A quartz vessel of 250 mm outside and 244 mm inside diameter needs a rim, joined to its top edge. The rim lies over a steel flange and rests on a ring of soft sealant, from 281 to 296 mm diameter and 3 mm thick; beyond 296 mm the flange slopes down and away. Whatever runs back into the hot acid from the rim may have touched only quartz, and drips going outward must not creep into the sealant. Should the vessel's other support give way, the rim alone carries 230 N, with at most 7 MPa in it. One per tank, 60 a year.

It has to be quartz, for purity and because it is fused to the vessel. A flat ring cut from plate is the simplest form, with a 244 mm bore that runs flush into the vessel.

The outside is 304 mm. That covers the sealant and overhangs it by 4 mm all round, so drips leave the edge above the falling part of the flange.

Plate of 5 mm carries the load, and the fused joint under it sets the margin. At the vessel's outside, 230 N spread over π × 250 mm is 0.29 N/mm, and the middle of the sealant is 19 mm further out. That bends the ring with 5.6 N·mm per mm, so 5 mm of plate sees 6 × 5.6 / 25 = 1.3 MPa. The joint passes the same moment into the vessel's wall and is only 3 mm wide, so it sees 6 × 5.6 / 9 = 3.7 MPa, and 0.29 / 3 = 0.1 MPa of straight pull. That makes 3.8 MPa, a little over half of the 7 MPa allowed, provided that the joint is fused across the whole 3 mm. The load also opens the corner between the rim's underside and the vessel's outside. Left sharp, that corner can double the stress and pass 7 MPa, so it must be fused with a fillet: one of 3 mm radius raises the stress about 1.3 times, to 5 MPa.

Both outer edges and the upper edge of the bore have 0.5 mm chamfers, as sharp quartz chips when a carrier touches it. The lower bore edge stays square for the fused joint.

The model, in build123d:

```python
"""Liner lip. Fused onto the liner. It covers the seal and stands over all steel: what runs back into the bath has met only quartz."""

from build123d import *

EDGE = 0.5
QUARTZ_D = 250
QUARTZ_T = 3
LIP_D = 304
LIP_T = 5


def ring(outer, inner, thickness):
    with BuildPart() as part:
        with BuildSketch():
            Circle(outer / 2)
            if inner:
                Circle(inner / 2, mode=Mode.SUBTRACT)
        extrude(amount=thickness)
    return part.part


with BuildPart() as part:
    add(ring(LIP_D, QUARTZ_D - 2 * QUARTZ_T, LIP_T))
    bore, rim = edges().filter_by(GeomType.CIRCLE).group_by(SortBy.RADIUS)
    chamfer([*rim, bore.sort_by(Axis.Z)[-1]], EDGE)

result = part.part
```
